- Job: keep the 2 mm steel roof over a generator set's alternator from throwing noise back into the canopy. The whole set may emit 97 dB(A) of sound power.
- Place: the roof's underside, flat for 415 mm to each side of the centre line, where it bends down.
- A stiffening bow crosses the middle of this roof. It is 25 mm deep, and its brims lie on the roof to 38 mm either side of the bow's own middle.
- Measured from the bow's middle, the end wall's flange begins at 474 mm on one side, and a gable stands at 478 mm on the other. Both spaces are to be covered.
- Below: cables reach up to 62 mm under the roof. At the inlet end, cooling air passes over a baffle whose top edge is 126 mm under it.
- Rain falls on the roof, so this part may add no holes to it.
- Outside air up to 40 °C; the part must resist fire.
- 600 a year, two per set.

The steel needs an absorbing layer that adds no holes, so this is a plain sheet of flame-retardant foam, glued to the roof. A laser cuts it from flat stock, and 600 a year need no cutting die.

The shorter space beside the bow is 474 - 38 = 436 mm long. A sheet of 427 x 810 mm fits both spaces, so one shape serves twice. It butts against the bow's brim and leaves 9 mm to the end flange, or 13 mm to the gable. Across the roof it stops 10 mm short of each bend, so it lies flat over its whole face.

The thickness is 25 mm, level with the bow. That is a quarter of a wavelength at 343 / (4 x 0.025) = 3,430 Hz; the engine's low notes are absorbed much less. Thicker foam would do more for them, but would narrow the air's way over the baffle, where 126 - 25 = 101 mm remain. The cables keep 37 mm.

CAD program (build123d, mm):

```python
"""Left roof lining. The origin is the middle of its glued upper face, 251.5 mm to either side of the bow's middle; x runs along the roof, and the foam hangs below z = 0."""

from functools import cache
from build123d import *

LEFT, RIGHT = ENDS = (-1, 1)
END_TOP_Y = 405
LINING = 25
ROOF_LINING_XS = {LEFT: (-1105, -175), RIGHT: (0, 600)}
BOW_W, BOW_FLANGE = 40, 18  # a hat section across the middle of each roof
DOWN = (Align.CENTER, Align.CENTER, Align.MAX)


def lining(width, height):
    with BuildPart() as foam:
        Box(width, height, LINING, align=DOWN)
    return foam.part


def roof_lining(end):
    return lining((ROOF_LINING_XS[end][1] - ROOF_LINING_XS[end][0] - BOW_W) / 2 - BOW_FLANGE, 2 * END_TOP_Y)


@cache
def make_left_roof_lining():
    return roof_lining(LEFT)


result = make_left_roof_lining()
```
